We need the outward half of a toy robot's hollow forearm, 120,000 a year for left and right arms together. Take the elbow axis as datum, with x outward from the arm's middle plane. The upper arm ends in a tongue 20 mm wide and 11 mm in radius, with a square heel behind and an 8.05 mm bore; it bends from 0 to 90 degrees. A rubber ring, 8 × 1.5 mm, squeezed to 1.2 mm on the tongue's outer face, holds the pose with at least 0.06 N m. The inner half closes along a seam that climbs from x = 0 at the elbow to 11 at the tip. Its three 2.6 × 8 mm screws sit on the elbow axis and 37 mm below it, 5.5 mm to either side. Those two also hold the fist's tab, x = -3.8 to -1.8, with 5.6 mm holes. The fist's back reaches x = 8 and ends 95 mm down.

One mould should serve both arms, so the piece is even fore and aft and can simply be turned round. It is a 2 mm ABS shell, 105 mm long and 41 mm wide, bulging to x = 27. It runs on as a guard over the back of the fist.

At the elbow it forms half of a slot, 20.6 mm wide in all, for the tongue. Its floor lies 11.26 mm from the axis at the seam, and the rims of the side walls 11.05 mm. The tongue's flat front meets the rims at 90 degrees; its square heel passes inside them and meets the floor 0.21 mm below them, about 1.4 degrees past straight. No separate stop is needed. Half of the elbow's pin is moulded on, 7.75 mm at its free end. It ends in a shoulder at x = 11.1: once the ring has pushed the tongue across its 0.1 mm of play, 1.2 mm is left for the ring.

Two 5.4 mm bosses pass through the fist's tab, and short ribs beside them give it a shoulder at x = -1.8. A lip 0.8 mm wide and 1 mm high keeps the seam in line from 16 to 58 mm below the axis; the guard's last 35 mm have neither lip nor screw. A shallow arched line decorates the outside.

The part in build123d (millimetres):

```python
"""Forearm outer."""

import math
from bisect import bisect
from itertools import accumulate
from build123d import *

WALL = 2.0
RIB = 1.4
DRAFT = 1.0  # outer walls
FINE_DRAFT = 0.6  # ribs, bosses and bores
ROOT = RIB / 2
PLAY = 0.25  # running clearance on a diameter
PILOT, PILOT_DEPTH, SCREW_HOLE = 2.05, 14, 2.8
BOSS_D = 5.4
WELL_D = 8.0
WELL_BORE = 5.3
WELL_FLOOR = 1.8
LIP_FROM, LIP_TO, LIP_HIGH, LIP_PLAY = 1.1, 1.9, 1.0, 0.1  # the stepped lip of a seam, from the outer face
PANEL_LINE, PANEL_DEEP = 0.8, 0.5
RING_GAP = 1.2


def evenly(rows):
    """Rows that lie evenly about the middle, from (place, half width, one bulge, other bulge, fullness[, parting])."""
    return tuple((s, -half, half, low, high, n, mid[0] if mid else 0) for s, half, low, high, n, *mid in rows)


FOREARM_ROWS = evenly([(-93, 3.5, 8, 14, 2.2, 11), (-87, 9, 6, 16, 2.2, 11), (-76, 14, 1.5, 19, 2.3, 10.2), (-60, 18, -6, 22.5, 2.3, 8.5),
                       (-44, 20, -11.5, 25.5, 2.4, 6), (-30, 20.5, -14.5, 26.5, 2.4, 3.5), (-21, 18, -16.5, 27, 2.5, 2),
                       (-13, 14, -17.5, 26, 2.7, 1), (-4, 13, -17.5, 24, 2.9, 0), (4, 12, -17, 20.5, 3, 0), (9, 8.5, -15.5, 17, 3, 0), (12, 3.5, -13, 13.5, 3, 0)])
FIST_SEAM = -5
SPINDLE = 8
TONGUE_W, TONGUE_R, FORK, ELBOW_PLAY = 20, 11, 20.6, 0.1
WRIST_CUT = ((-25, -46.7), (-6, -46.7), (2.6, -55), (7, -67.5), (8.6, -86), (8.6, -100), (-25, -100))
GUARD_WINDOW = ((-10.4, -78.7), (-5.6, -86.5), (0, -91.4), (5.6, -86.5), (10.4, -78.7))  # behind the fist; it leaves a land where the wall would run out thin
WRIST_TAB = (FIST_SEAM + 1.2, FIST_SEAM + 3.2)
WRIST_SCREWS = tuple((WRIST_TAB[0], y, -37) for y in (-5.5, 5.5))
ELBOW_SCREW, FOREARM_LIP = (0, 0, 0), (-58, -16)
GUARDS = {1: (15.5, 24, -34), -1: (11.5, 19, -12)}  # the arches of the forearm's outer and inner plates: half width, height, foot
CUFF = (-13.8, 6, -41)  # the wrist's lug: face, half width, top
X, Y, Z = Vector(1, 0, 0), Vector(0, 1, 0), Vector(0, 0, 1)
SIDEWAYS = (Z, Y, X)
FAR = 90  # beyond any wall


def tan(degrees):
    return math.tan(math.radians(degrees))


def spread(rows, count):
    """So many rows at even steps, on curves that pass through the given ones and never overshoot them."""
    steps = [math.hypot(b[0] - a[0], max(abs(v - u) for u, v in zip(a[1:5], b[1:5]))) for a, b in zip(rows, rows[1:])]
    rates = [[(v - u) / h for u, v in zip(a, b)] for a, b, h in zip(rows, rows[1:], steps)]
    slopes = [rates[0], *([2 * p * q / (p + q) if p * q > 0 else 0 for p, q in zip(a, b)] for a, b in zip(rates, rates[1:])), rates[-1]]
    marks, out = [0, *accumulate(steps)], []
    for i in range(count):
        s = i * marks[-1] / (count - 1)
        k = min(bisect(marks, s) - 1, len(steps) - 1)
        t, h = (s - marks[k]) / steps[k], steps[k]
        out.append([(1 + 2 * t) * (1 - t) ** 2 * a + t * (1 - t) ** 2 * h * p + t * t * (3 - 2 * t) * b + t * t * (t - 1) * h * q
                    for a, b, p, q in zip(rows[k], rows[k + 1], slopes[k], slopes[k + 1])])
    return out


def row_inside(fine, s, inset):
    """The row at s of the surface that lies so far inside the finely spread one."""
    near = [(r, math.sqrt(inset ** 2 - (r[0] - s) ** 2)) for r in fine if abs(r[0] - s) < inset]
    own = min(fine, key=lambda r: abs(r[0] - s))
    return [s, *(max(r[i] + d for r, d in near) if i % 2 else min(r[i] - d for r, d in near) for i in range(1, 5)), *own[5:]]


def half_outline(row, side, axes, lean, tilt, spans, relief, inset, past):
    """Half an outline, on one side of the parting. It leans in by its draft, and its plane by the tilt."""
    s, a0, a1, low, high, n, mid = row
    foot = mid - side * past
    middle, half, rise = (a0 + a1) / 2, (a1 - a0) / 2, abs((high if side > 0 else low) - foot)
    narrow = min(lean * rise, 0.6 * half)
    turns = [k * math.pi / 200 for k in range(201)]
    ups = [math.sin(t) ** (2 / n) if 0 < k < 200 else 0 for k, t in enumerate(turns)]
    fine = [(middle + (half - narrow * u) * math.copysign(abs(math.cos(t)) ** (2 / n), math.cos(t)), rise * u) for t, u in zip(turns, ups)]
    run = [0, *accumulate(math.dist(p, q) for p, q in zip(fine, fine[1:]))]
    points = [fine[0]]
    for k in range(1, spans):
        i = bisect(run, run[-1] * k / spans) - 1
        t = (run[-1] * k / spans - run[i]) / (run[i + 1] - run[i])
        a, h = (p + (q - p) * t for p, q in zip(fine[i], fine[i + 1]))
        points.append((a, h + (relief(a, s, h - past + inset) if relief else 0)))
    along, across, pull = axes
    up = pull * side + along * tilt
    spots = [along * s + across * a + pull * foot + up * h for a, h in (*points, fine[-1])]
    ways = [(across * -narrow + up * (way * rise)).normalized() * (run[-1] / spans) for way in (1, -1)]
    return Wire([Edge.make_spline(spots, ways, parameters=list(range(spans + 1)), scale=False), Edge.make_line(spots[-1], spots[0])])


def skin(rows, side, axes, inset=0.0, count=24, spans=12, relief=None, facets=False, open_foot=False):
    """The half of a sculpted body on one side of its parting, drafted for that pull; with an inset, the room inside it."""
    fine = [[u + (v - u) * k / 60 for u, v in zip(a, b)] for a, b in zip(rows, rows[1:]) for k in range(60)] + [rows[-1]] if facets else spread(rows, 900)
    first, last = rows[0][0] + (0 if open_foot else inset), rows[-1][0] - inset
    if inset:
        margin = 0.9 if facets else 0.3
        places = [r[0] for r in (rows if facets else spread(rows, 3 * count)) if first + margin < r[0] < last - margin]
        rows = [row_inside(fine, s, inset) for s in (first, *places, last)]
    rows = rows if facets else spread(rows, count)
    wires, level = [], max(r[6] for r in rows) - min(r[6] for r in rows) < 1e-6
    past = 1.0 if inset else 0.3 * level  # a room reaches past the parting
    for k, row in enumerate(rows):
        a, b = rows[max(k - 1, 0)], rows[min(k + 1, len(rows) - 1)]
        steep = min(math.hypot(1, max(abs(b[1] - a[1]), abs(b[2] - a[2])) / (b[0] - a[0])), 3)
        tilt = tan(DRAFT) * (1 - 2 * k / (len(rows) - 1)) ** 3
        wires.append(half_outline(row, side, axes, tan(1.5 * DRAFT) * steep, tilt, spans, relief, inset, past))
    half = Solid.make_loft(wires, ruled=facets)
    return half.split(Plane(axes[2] * rows[0][6], z_dir=axes[2] * side)) if level and not inset else half


def seam_strips(rows, axes, span, insets, heights):
    """A strip along the parting on each flank of a skin, between two insets and two heights."""
    along, across, pull = axes
    fine, count = spread(rows, 900), round((span[1] - span[0]) / 4)
    steps = [[row_inside(fine, span[0] + (span[1] - span[0]) * k / count, inset) for inset in insets] for k in range(count + 1)]
    return [Solid.make_loft([Wire.make_polygon([along * r[0] + across * r[flank] + pull * (r[6] + h) for r, h in ((a, heights[0]), (b, heights[0]), (b, heights[1]), (a, heights[1]))])
                             for a, b in steps]) for flank in (1, 2)]


def lips(rows, axes, *spans):
    """The tongues on the rim of a skin's back or outer half."""
    return [strip for span in spans for strip in seam_strips(rows, axes, span, (LIP_FROM, LIP_TO), (0.3, -LIP_HIGH))]


def rebates(rows, axes, *spans):
    """The steps in the other half's rim that take them."""
    return [strip for a, b in spans for strip in seam_strips(rows, axes, (a - 0.4, b + 0.4), (LIP_FROM - LIP_PLAY, WALL + 0.7), (0.6, -LIP_HIGH - LIP_PLAY))]


def post(at, way, length, d, draft=FINE_DRAFT):
    """A round post or hole from a point along a way; it widens by its draft."""
    plane = Plane(Vector(at), z_dir=way)
    return Solid.make_cone(d / 2, d / 2 + length * tan(draft), length, plane) if draft else Solid.make_cylinder(d / 2, length, plane)


def block(at, way, length, wide, high, draft=FINE_DRAFT):
    """A rib or pocket from the middle of its small end along an axis; it widens by its draft. Its sizes follow in the order x, y, z."""
    across, up = (v for v in (X, Y, Z) if abs(v.dot(way)) < 0.5)
    grow = length * tan(draft)
    plane = Plane(Vector(at), x_dir=across, z_dir=across.cross(way))
    plane = Plane(plane.from_local_coords((-wide / 2, 0, -high / 2)), x_dir=across, z_dir=plane.z_dir)
    return Solid.make_wedge(wide, length, high, -grow, -grow, wide + grow, high + grow, plane)


def slab(points, way, length, draft=0.0, radius=0.0):
    """A flat outline, with its corners rounded, drawn out along a way; it narrows by its draft."""
    face = Face(Wire.make_polygon(points))
    face = face.fillet_2d(radius, face.vertices()) if radius else face
    face = face if face.normal_at().dot(way) > 0 else -face
    return Solid.extrude_taper(face, way * length, draft) if draft else Solid.extrude(face, way * length)


def cored(at, way, depth=PILOT_DEPTH, d=PILOT):
    """A hole from its mouth along a way; it narrows by its draft."""
    return post(at, way, depth, d, -FINE_DRAFT)


def wings(at, way, length=30):
    """Two short ribs on a boss, whose ends are a shoulder for what sits on it."""
    return block(at, way, length, WELL_D, 1.2) - post(at, way, length, BOSS_D - 1, 0)


def boss(at, way, length=FAR):
    """A screw boss from its end along the screw's way, cored for the thread."""
    return post(at, way, length, BOSS_D) - cored(at, way)


def well(at, way, length=FAR):
    """The post that meets a boss from the side of the screw's head."""
    return post(at, -way, length, WELL_D)


def well_bore(at, way):
    """Room for the screw's head and the driver, and the hole in the well's floor."""
    return post(Vector(at) - way * WELL_FLOOR, -way, FAR, WELL_BORE) + post(at, -way, 2 * WELL_FLOOR, SCREW_HOLE, 0)


def forearm_form(side, inset=0.0):
    return skin(FOREARM_ROWS, side, SIDEWAYS, inset, 30)


def forearm_notches(side):
    fork = block((side * FORK / 2, 0, 20 - TONGUE_R + 0.06), X * -side, FORK, 60, 40)
    return [fork, slab([(x, -30, z) for x, z in WRIST_CUT], Y, 60)] if side < 0 else [fork]


def guard_line(side):
    """The arched edge of a plate: it rises on the forearm's outside, and hangs from the elbow on its inside."""
    half, high, foot = GUARDS[side]
    with BuildSketch(Plane.YZ.offset(3 + side * 7)) as arch:
        with Locations((0, foot)):
            Ellipse(half, high)
            Ellipse(half - PANEL_LINE, high - PANEL_LINE, mode=Mode.SUBTRACT)
            Rectangle(3 * half, 2 * high, align=(Align.CENTER, Align.MAX if side > 0 else Align.MIN), mode=Mode.SUBTRACT)
    return Solid.extrude(arch.sketch.face(), X * side * 25) - forearm_form(side, PANEL_DEEP)


side = 1

way, floor = X * side, -TONGUE_R - 0.05
shoulder = TONGUE_W / 2 + (RING_GAP - ELBOW_PLAY if side > 0 else ELBOW_PLAY)  # the friction ring lies between the outer shoulder and the tongue
with BuildPart() as room:
    add(forearm_form(side, WALL))
    add(block((-side * 3, 0, floor - 0.9), way, 35, 40, 1.3), mode=Mode.SUBTRACT)  # the fork's floor stops the tongue's heel; the rims of the side walls stop its front
    fillet([e for e in room.edges(Select.NEW) if e.geom_type != GeomType.LINE and e.center().dot(way) > FORK / 2], ROOT)
    add([post(way * shoulder, way, 20, 10.6), *((boss if side > 0 else well)(p, X) for p in WRIST_SCREWS)], mode=Mode.SUBTRACT)
    if side > 0:
        add([wings((WRIST_TAB[1], y, z), X) for _, y, z in WRIST_SCREWS], mode=Mode.SUBTRACT)
(face, wide, top), line = CUFF, guard_line(side)
with BuildPart() as half:
    add(forearm_form(side))
    add(line, mode=Mode.SUBTRACT)
    if side < 0:
        add(slab([(-4, y, z) for y, z in ((-wide, top), (wide, top), (wide, top - 9), (-wide, top - 9))], -X, -4 - face, 3, 2.5))
    add(room.part, mode=Mode.SUBTRACT)
    add(forearm_notches(side), mode=Mode.SUBTRACT)
    add([post(ELBOW_SCREW, way, shoulder + 1, SPINDLE - PLAY), post(way * shoulder, way, 1, 10.4, 0)])  # half of the elbow's pin, and its shoulder
    if side > 0:
        add([boss(p, X, 11) + wings((WRIST_TAB[1], p[1], p[2]), X, 9) for p in WRIST_SCREWS])
        add(lips(FOREARM_ROWS, SIDEWAYS, FOREARM_LIP))
        add(cored(ELBOW_SCREW, X, 20), mode=Mode.SUBTRACT)
    else:
        add([*(well_bore(p, X) for p in (*WRIST_SCREWS, ELBOW_SCREW)), *rebates(FOREARM_ROWS, SIDEWAYS, FOREARM_LIP)], mode=Mode.SUBTRACT)
        add(slab([(0, y, z) for y, z in GUARD_WINDOW], X, 12, 0, 2.5), mode=Mode.SUBTRACT)

result = half.part
```
